- Floor and plug of an octal relay; carries magnet, fixed contacts, indicator and cover. 500,000 a year.
- Datum: plug axis, z 0 at the socket's top face (25.5 mm across), contacts towards -x.
- Socket takes a post 7.8 x 14 mm with a key 2.2 wide to radius 5 at +x.
- Eight tubular pins, 2.36 mm, on a 17.45 circle, first at 22.5°: collars end at z 0.8, upper ends are formed over at z 7.1.
- Copper brackets, 0.6 thick, lie at z 6.5 round the four pins at -x; uprights 5 wide at y ±10.3, contact faces at x -13.9 and -8.8.
- Magnet's feet: x 13 to 15, y ±7.5 to ±10.5, down to z 3.5.
- Cover: 32.3 square inside, rim at z 4; windows in the ±y walls 11 wide, z 7 to 10.5.
- Indicator axle: 1.6 mm, x -13.8, z 24; bearings at y ±2 to ±3.6.
- 240 V between neighbouring pins; 50 N sideways, 45 mm up.

Insulation, a plug and half a dozen seats in one piece call for a moulding. I use glass-filled PBT, V-0, with every hole along the pull.

The post takes the side push: 50 N x 45 mm is 2.25 N m. It is 7.9 mm across at the socket's face with a bore just under 5 mm, which keeps its wall near 1.5 mm and gives 55 MPa if it works alone.

The deck is 1.7 mm thick. Ribs 3 mm high stand between neighbouring pins and lengthen the path over the surface. At the pins without a bracket a 0.6 mm boss makes up the height, so all eight pins are alike. A block on the contact side rises to z 13.8 and keeps the uprights from turning.

The magnet's feet press into blind pockets. Two lugs, 10 mm long, catch the cover's windows; notches through the flange let the core form their undersides. The indicator's bearings are open at the top, so its axle just drops in.

The part in FreeCAD (millimetres):

```python
"""Base. Here z 0 lies at the socket's feet, 23.5 below the brief's datum; x and y are the same."""

import FreeCAD as App
import Part
from FreeCAD import Vector
from math import cos, radians, sin, tan

DRAFT = 0.6
PLAY = 0.2  # between pieces that only locate each other
SIDES = (1, -1)
PIN_CIRCLE = 17.45
PIN_HOLE = 2.5
POST_D, POST_LENGTH, KEY_W, KEY_R = 7.8, 14, 2.2, 5
PINS = {n: (PIN_CIRCLE / 2 * cos(radians(45 * n - 22.5)), PIN_CIRCLE / 2 * sin(radians(45 * n - 22.5))) for n in range(1, 9)}
COLLAR_H = 0.6
COLLAR_UP = 0.2
WALL = 1.4
SEAT_Z = 23.5
BARRIER_T = 1.1
BODY = 34.8
COVER_Z = 27.5
WINDOW_Z = (30.5, 34)
BASE_R, FLANGE_H, DECK_Z, DECK_T, BLOCK_Z, TANG_Z = 16.05, 2, 30, 1.7, 37.3, 32
LUG_L, LUG_OUT, LUG_WALL_X, BLOCK_X = 10, 0.65, 6.5, -5
SEAT_RING_D, POST_BORE, PIN_BOSS_D, RIB_H, RIB_R = (23.8, 26.1), 5, 4.2, 3, (3, 11.5)
HINGE_X, HINGE_Z, SWING = -6, 67.2, 3.1
YOKE_X = 15
YOKE_Y = 10.5
YOKE_T = 2
TANG_W = 3
TANG_L = 5
BLADE_X = -4
BLADE_T = 0.3
POLE_Y = 10.3
CONTACT_DOWN = 25.7
KINK_Z = -15
KINK = 2
CONTACT_H = 1
CONTACT_GAP = 0.8
BRACKET_T = 0.6
BRACKET_W = 5
X, Y, Z = Vector(1, 0, 0), Vector(0, 1, 0), Vector(0, 0, 1)
REST = App.Placement(Vector(HINGE_X, 0, HINGE_Z), App.Rotation(Y, SWING))
BLADE_TIP = App.Placement(Vector(0, 0, KINK_Z), App.Rotation(Y, KINK)).multVec(Vector(0, 0, -CONTACT_DOWN - KINK_Z))
CONTACT_AT = REST.multVec(Vector(BLADE_X, 0, 0) + BLADE_TIP)
STACK = BLADE_T / 2 + 2 * CONTACT_H + 0.03
CLOSED_X, OPEN_X = CONTACT_AT.x - STACK, CONTACT_AT.x + STACK + CONTACT_GAP  # the brackets' faces
AXLE_X = -13.8
AXLE_Z = 47.5
JOURNAL_D = 1.6
BEARING_Y = (2.2, 3.4)


def block(u, v, w, r=0, draft=DRAFT):
    """A drafted rib, pad or pocket; a single number stands for the same size to both sides."""
    (u0, u1), (v0, v1) = (s if isinstance(s, tuple) else (-s, s) for s in (u, v))
    a, b, height = abs(u1 - u0) / 2, abs(v1 - v0) / 2, abs(w[1] - w[0])
    inset = height * tan(radians(draft)) if height > 3 else 0
    # a wedge narrows along y, so it is turned to point up or down
    body = Part.makeWedge(-a, 0, -b, inset - b, inset - a, a, height, b, b - inset, a - inset)
    body.rotate(Vector(), X, 90 if w[1] > w[0] else -90)
    body.translate(Vector((u0 + u1) / 2, (v0 + v1) / 2, w[0]))
    if r:
        body = body.makeFillet(r, [e for e in body.Edges if e.BoundBox.ZLength > height / 2])
    return body


def peg(at, d, w, draft=DRAFT):
    """A round boss or hole from w[0] to w[1]; it narrows toward w[1]."""
    length = abs(w[1] - w[0])
    way = Vector(0, 0, 1 if w[1] > w[0] else -1)
    return Part.makeCone(d / 2, d / 2 - length * radians(draft), length, Vector(*at, w[0]), way)


def prism(points, way):
    """A closed outline, extruded."""
    return Part.Face(Part.makePolygon(points + points[:1])).extrude(way)


def on(side, *sizes):
    return tuple(side * size for size in sizes)


under, low = DECK_Z - DECK_T, COVER_Z - FLANGE_H
edge, catch = POLE_Y + BRACKET_W / 2 + PLAY, WINDOW_Z[0] + PLAY

post_end = SEAT_Z - POST_LENGTH
post = peg((0, 0), POST_D + 0.15, (under, post_end), draft=0.5)
post = post.makeChamfer(0.7, [e for e in post.Edges if e.BoundBox.ZMax < post_end + 0.1])

base = block(BODY / 2, BODY / 2, (COVER_Z, low), r=1.1)
base = base.fuse(block(BASE_R, BASE_R, (COVER_Z, DECK_Z), r=0.7))
base = base.cut(block(YOKE_X + 0.05, YOKE_X + 0.05, (low, under), r=0.7))
base = base.fuse(peg((0, 0), SEAT_RING_D[1], (under, SEAT_Z)))  # ring that seats on the socket
base = base.cut(peg((0, 0), SEAT_RING_D[0], (SEAT_Z, under)))
base = base.fuse(post)
base = base.fuse(block((3, KEY_R + 0.1), KEY_W / 2 + 0.1, (under, post_end + 1.5)))
base = base.cut(peg((0, 0), POST_BORE, (DECK_Z, post_end + 1.5)))

pins = list(PINS.values())
bosses = [peg(at, PIN_BOSS_D, (under, SEAT_Z + COLLAR_UP + COLLAR_H)) for at in pins]
# stands in for a bracket's foot
feet = [Part.makeCylinder(PIN_BOSS_D / 2, BRACKET_T, Vector(*at, DECK_Z)) for at in pins if at[0] > 0]
holes = [Part.makeCylinder(PIN_HOLE / 2, DECK_Z + 1 - SEAT_Z, Vector(*at, SEAT_Z)) for at in pins]
base = base.fuse(bosses + feet).cut(holes)

# contact block: it keeps the brackets from turning
back, side, heel = CLOSED_X - BRACKET_T - PLAY, BASE_R - WALL, POLE_Y - BRACKET_W / 2 - 1.2
tall, out = (DECK_Z, BLOCK_Z), BODY / 2
walls = block((-out, back), out, tall)
for s in SIDES:
    walls = walls.fuse([
        block((-out, BLOCK_X), on(s, side, out), tall),
        block((-out, back + 1.4), on(s, edge, out), tall),
        block((OPEN_X - 1.3, OPEN_X - PLAY), on(s, heel + 0.3, out), tall),
        block((OPEN_X - 1.3, OPEN_X + 0.6), on(s, edge, out), tall),
    ])

# drafted envelope with round corners: two crossed bars and four quarter cones
height = BLOCK_Z - DECK_Z
inset, core = height * tan(radians(DRAFT)), BASE_R - 0.7
bar = prism([
    Vector(-BASE_R, -core, DECK_Z),
    Vector(BASE_R, -core, DECK_Z),
    Vector(BASE_R - inset, -core, BLOCK_Z),
    Vector(inset - BASE_R, -core, BLOCK_Z),
], Vector(0, 2 * core, 0))
corner = Part.makeCone(0.7, 0.7 - inset, height, Vector(core, core, DECK_Z), Z, 90)
corners = [corner.rotated(Vector(), Z, angle) for angle in (0, 90, 180, 270)]
envelope = bar.fuse([bar.rotated(Vector(), Z, 90)] + corners).removeSplitter()
base = base.fuse(walls.common(envelope))

# a rib between each pin and the next; those between the poles and between make and break run into the block
for angle in (0, 45, 90, -45, -90):
    base = base.fuse(block(RIB_R, BARRIER_T / 2, (DECK_Z, DECK_Z + RIB_H)).rotated(Vector(), Z, angle))
base = base.fuse(block((back - 0.5, -RIB_R[0]), BARRIER_T / 2, (DECK_Z, DECK_Z + RIB_H)))

# bent rib around the heel of the contact block
half = BARRIER_T / 2
rib_x, shift, tip = OPEN_X - 0.75, half * sin(radians(22.5)) / cos(radians(22.5)), half * cos(radians(45))
bends = [
    (rib_x + half, heel + half, 0.2),
    (-heel + shift, heel + half, 0.2 + BARRIER_T),
    (-heel - shift, heel - half, 0.2),
    (rib_x - half, heel - half, 0.2 + BARRIER_T),
]
outline = [
    (rib_x + half, heel + 1.5), bends[0][:2], bends[1][:2], (-2.2 + tip, 2.2 + tip),
    (-2.2 - tip, 2.2 - tip), bends[2][:2], bends[3][:2], (rib_x - half, heel + 1.5),
]
rib = prism([Vector(x, y, DECK_Z) for x, y in outline], Vector(0, 0, RIB_H))
for x, y, radius in bends:
    middle = Vector(x, y, DECK_Z + RIB_H / 2)
    nearest = min(rib.Edges, key=lambda e: (e.CenterOfMass - middle).Length)
    rib = rib.makeFillet(radius, [nearest])
base = base.fuse(rib).fuse(rib.mirror(Vector(), Y))

for s in SIDES:
    # indicator's bearing
    base = base.fuse(block((AXLE_X - 2.1, AXLE_X + 2.1), on(s, BEARING_Y[0] - 0.15, BEARING_Y[1] + 0.15), (DECK_Z, AXLE_Z + 1.5)))
    seat = JOURNAL_D / 2 + 0.1
    journal = block((AXLE_X - seat, AXLE_X + seat), on(s, 1, 5), (AXLE_Z - JOURNAL_D / 2, AXLE_Z + 2), draft=0)
    bottom = [e for e in journal.Edges if e.BoundBox.ZMax < AXLE_Z and e.BoundBox.XLength < 0.1]
    base = base.cut(journal.makeFillet(seat - 0.1, bottom))

    base = base.fuse(block((BLOCK_X - 0.5, LUG_WALL_X), on(s, side, BASE_R), (DECK_Z, WINDOW_Z[1] + 0.5)))
    lug = prism([
        Vector(-LUG_L / 2, s * (BASE_R - 0.5), catch),
        Vector(-LUG_L / 2, s * (BASE_R + LUG_OUT), catch),
        Vector(-LUG_L / 2, s * (BASE_R + LUG_OUT), WINDOW_Z[0] + 1.3),
        Vector(-LUG_L / 2, s * (BASE_R - 0.5), WINDOW_Z[1] + 0.2),
    ], Vector(LUG_L, 0, 0))
    base = base.fuse(lug).cut(block(LUG_L / 2 + 0.2, on(s, BASE_R, BODY), (low, COVER_Z)))

    boss = on(s, YOKE_Y - TANG_W - 1.3, YOKE_Y + 1.3)  # blind seat for a foot of the yoke
    base = base.fuse(block((YOKE_X - YOKE_T - 1.2, BASE_R), boss, (DECK_Z, TANG_Z), r=0.5))
    base = base.fuse(block((YOKE_X - YOKE_T - 2, BASE_R), boss, (under, low)))
    base = base.cut(block((YOKE_X - YOKE_T, YOKE_X), on(s, YOKE_Y - TANG_W, YOKE_Y), (TANG_Z, TANG_Z - TANG_L - 0.3), draft=0))

result = base.removeSplitter()
Part.show(result)
```
